A removable arm slides over a hollow spigot, and its electrical plugs mate on the way. This part closes the spigot's end, holds the two sockets and guides the arm on.

Datum: the mating face, on the spigot's axis.
- The spigot ends 5 mm behind the face. Outside it is 21.7 x 34.4 mm, with corners bevelled at 45 degrees, 5.2 mm below and 5.6 mm above, and a 0.8 mm chamfer round its end; its bore is 18 x 24 mm with 3 mm corners.
- An M3 set screw comes through the spigot's lower wall 12 mm behind the face, its tip 9 mm below the axis.
- Two sockets, 12 mm high, 5.4 mm thick and 12 mm long behind the face, stand 6.1 mm to each side. Each has a groove 1.6 mm wide and 0.8 mm deep, 4 mm from its back. They need a little float.
- Four code positions lie on the centre line at -6, -1, 4 and 9 mm. One holds a 2 x 18 mm pin standing out 6 mm; the others admit such pins.
- The arm may start 2 mm off centre and is pushed on by hand.

400 a year.

The side channels, internal ribs and tapered nose would take several set-ups to mill, and 400 a year does not pay for a mould. I print the block in PA12 by laser sintering, nose up: the powder carries the root's underside, which stands out up to 5 mm over the shank.

The nose is 5 mm long. It starts 0.4 mm inside the spigot's outline and ends 2.8 mm inside it, so an arm 2 mm off centre still finds its way. Its root is wider than the spigot's bore and rests on the end face, which takes the push of mating. A 12 mm shank fills the bore with 0.2 mm of play a side, and a 3.2 mm hole in it receives the set screw's tip.

The sockets slide in from the sides. A 1.2 mm rib in each channel lies in the socket's groove and holds it lengthwise, while 0.2 mm of play lets it float.

The web left between the channels is 6.4 mm thick. Each code hole is 3 mm wide for the first 6 mm, to admit a pin, then 2.1 mm down to 12 mm, to hold one. The pin has 0.1 mm of play there, so it is glued in; if it fell out, a wrong arm would fit.

The model, in CadQuery:

```python
"""Socket block. The spigot's tapered nose, which carries the two phase sockets; they float in it by their play."""

import math
import cadquery as cq

M3_CLEAR = 3.2
SLIP = 0.15  # a side, between a tube and what slides on or in it
ARM_LEAD_IN = 0.8
PRINT_PLAY = 0.2  # a side
BOOM_W, BOOM_H, BOOM_FLAT, BOOM_CORNER = 25, 38, 6.5, 3
BOOM_WALL = 1.5
SPIGOT_TO = 185
SPIGOT_BORE = (18, 24, 3)
SPIGOT_RELIEF = 0.3
SET_SCREW_R = 178
SPIGOT_TOP = BOOM_H / 2 - BOOM_WALL - SPIGOT_RELIEF
MR30 = (12, 5.4)
MR30_BODY = 12
MR30_NOSE = 6
MR30_GROOVE = (1.6, 0.8, 4)
MR30_ACROSS = 6.1
BLOCK_NOSE = 5
BLOCK_SHANK = 12
BLOCK_TAPER = (0.4, 2.8)  # inside the spigot's outline at root and tip: the nose leads a boom that starts 2 off centre past the spigot's end face
SOCKET_FACE = SPIGOT_TO + BLOCK_NOSE
SET_SCREW_L = 8
CODE_YS = (-6, -1, 4, 9)
CODE_MOUTH = (3, 6)
CODE_SEAT = (2.1, 12)


def rounded_polygon(points, radius):
    return cq.Sketch().polygon([*points, points[0]]).vertices().fillet(radius)


def mirrored(half):
    """A closed outline from its half at +x."""
    return [*half, *[(-x, y) for x, y in reversed(half) if x]]


def boom_corners(grow=0):
    w, h, flat = BOOM_W / 2 + grow, BOOM_H / 2 + grow, BOOM_FLAT + grow * (2 - math.sqrt(2))
    return mirrored([(w - flat, -h), (w, flat - h), (w, h - flat), (w - flat, h)])


def spigot_section(inset=0):
    """Its two lower slants lie on the tube's bore; its sides, crowns and upper slants stand clear."""
    w, h = BOOM_W / 2 - BOOM_WALL - SLIP - inset, SPIGOT_TOP - inset
    seat, clear = (x - y for x, y in (boom_corners(-BOOM_WALL - inset - relief)[0] for relief in (0, SPIGOT_RELIEF)))
    return rounded_polygon(mirrored([(seat - h, -h), (w, w - seat), (w, clear - w), (clear - h, h)]), BOOM_CORNER - BOOM_WALL)


def spigot_bore(inset=0):
    w, h, radius = SPIGOT_BORE
    return cq.Sketch().rect(w - 2 * inset, h - 2 * inset).vertices().fillet(radius - inset)


def plug_holder(body, plug_length):
    """The body, behind its mating face at z = 0, with the code holes and with a channel in each side, whose rib lies in a connector's grip groove."""
    (high, wide), (groove, deep, from_back) = MR30, MR30_GROOVE
    floor, rib = MR30_ACROSS - wide / 2 - PRINT_PLAY, from_back - plug_length
    holder = body
    for start, end, step in ((MR30_NOSE, rib + groove / 2 - PRINT_PLAY, 0), (0, -BOOM_H, deep), (rib - groove / 2 + PRINT_PLAY, -BOOM_H, 0)):
        x = floor + step + BOOM_W / 2
        channels = (
            cq.Workplane("XY", origin=(0, 0, start))
            .pushPoints([(x, 0), (-x, 0)])
            .rect(BOOM_W, high + 2 * (PRINT_PLAY - step))
            .extrude(end - start)
        )
        holder = holder.cut(channels)
    return (
        holder.copyWorkplane(cq.Workplane("XY"))
        .pushPoints([(0, y) for y in CODE_YS])
        .cboreHole(CODE_SEAT[0], *CODE_MOUTH, CODE_SEAT[1])
    )


body = (
    cq.Workplane("XY")
    .placeSketch(
        spigot_section(BLOCK_TAPER[0]).moved(cq.Location(cq.Vector(0, 0, -BLOCK_NOSE))),
        spigot_section(BLOCK_TAPER[1]),
    )
    .loft()
    .copyWorkplane(cq.Workplane("XY", origin=(0, 0, -BLOCK_NOSE)))
    .placeSketch(spigot_bore(PRINT_PLAY))
    .extrude(-BLOCK_SHANK)
    .faces("<Z")
    .edges()
    .chamfer(ARM_LEAD_IN)
    .copyWorkplane(cq.Workplane("XZ", origin=(0, PRINT_PLAY - SPIGOT_TOP, SET_SCREW_R - SOCKET_FACE)))
    .hole(M3_CLEAR, SET_SCREW_L)
)

result = plug_holder(body, MR30_BODY)
```
